- Couples a rail carriage, a toothed belt, a pusher arm and a home flag. One design serves both pusher axes of the machine.
- Datum: the carriage's centre on the axis plate; u along travel, v toward the belt, w off the plate.
- Carriage: top at w 10, four M3 threads 3 deep on 10 (u) x 15 (v).
- Belt: its smooth back runs at v 21.25, from w 10.5 to 16.5. A toothed clamp plate presses it on with two M3 screws at u -6 and 6, w 20.5.
- Arm at u -12 and flag at u 12, each with two M3 screws at v 0 and 14, w 14. On one axis the arm's screws also clamp a 1.5 mm sheet cam between block and arm, which puts that arm at u -13.5.
- A floor lies at v -14 on one of the axes.
- Push 15 N, peak 20 N, in either direction.
- 400 a year.

The neighbours meet here on four faces, so a solid block is simplest: 6061, milled from above, turned over and faced, with the side threads made in a jig.

It is 24 mm long, so its ends are the seats for arm and flag. The side at v 21.25 touches the belt's back, which lets the clamp grip the belt without bending it off its line. On the other side it ends at v -12, 2 mm over the floor.

The top is at w 24. That gives the clamp screws a place above the belt. The carriage screws sink 8.5 mm into counterbores and grip 5.5 mm of metal, so an M3 x 8 enters the carriage by 2.5 of its 3 mm.

Both ends have the same two threads, 8 mm deep. The opposed holes still have 4 mm of metal between their drill points.

The part in CadQuery (millimetres):

```python
"""Carriage block. The belt is clamped on its side; one end takes the arm, the other the flag."""

import math
import cadquery as cq

BELT_PITCH = 2
BELT_BACK = 0.38
MOTOR_TEETH = 20
CARRIAGE_W = 20
CARRIAGE_H = 10
CARRIAGE_SCREWS = [(u, v) for u in (-5, 5) for v in (-7.5, 7.5)]
BELT_V = 28
BLOCK_L, BLOCK_TOP, BLOCK_GRIP = 24, 24, 5.5
CLAMP_SCREWS = [(-6, 20.5), (6, 20.5)]
END_SCREWS = [(0, 14), (14, 14)]
PITCH = {2: 0.4, 3: 0.5, 4: 0.7, 5: 0.8}
CLEAR = {2: 2.4, 3: 3.4, 4: 4.5, 5: 5.5}


def pitch_radius(teeth):
    return teeth * BELT_PITCH / (2 * math.pi)


def drilled(face, places, d, depth):
    return face.pushPoints(places).circle(d / 2).extrude(depth)


def tapped(face, places, d, depth, way=1):
    """Blind threads, drilled four pitches deeper."""
    thread = drilled(face, places, d, way * depth)
    return thread.union(drilled(face, places, d - PITCH[d], way * (depth + 4 * PITCH[d])))


BLOCK_SIDE = BELT_V - pitch_radius(MOTOR_TEETH) - BELT_BACK
BLOCK_BACK = -CARRIAGE_W / 2 - 2

body = (
    cq.Workplane("XY", origin=(0, BLOCK_BACK, CARRIAGE_H))
    .box(BLOCK_L, BLOCK_SIDE - BLOCK_BACK, BLOCK_TOP - CARRIAGE_H, centered=(True, False, False))
    .edges("|Z")
    .fillet(1)
    .copyWorkplane(cq.Workplane("XY", origin=(0, 0, BLOCK_TOP)))
    .pushPoints(CARRIAGE_SCREWS)
    .cboreHole(CLEAR[3], 6, BLOCK_TOP - CARRIAGE_H - BLOCK_GRIP)
)
body = body.cut(tapped(cq.Workplane("XZ", origin=(0, BLOCK_SIDE, 0)), CLAMP_SCREWS, 3, 6.5))
for side in (-1, 1):
    end = cq.Workplane("YZ", origin=(side * BLOCK_L / 2, 0, 0))
    body = body.cut(tapped(end, END_SCREWS, 3, 8, way=-side))

result = body
```
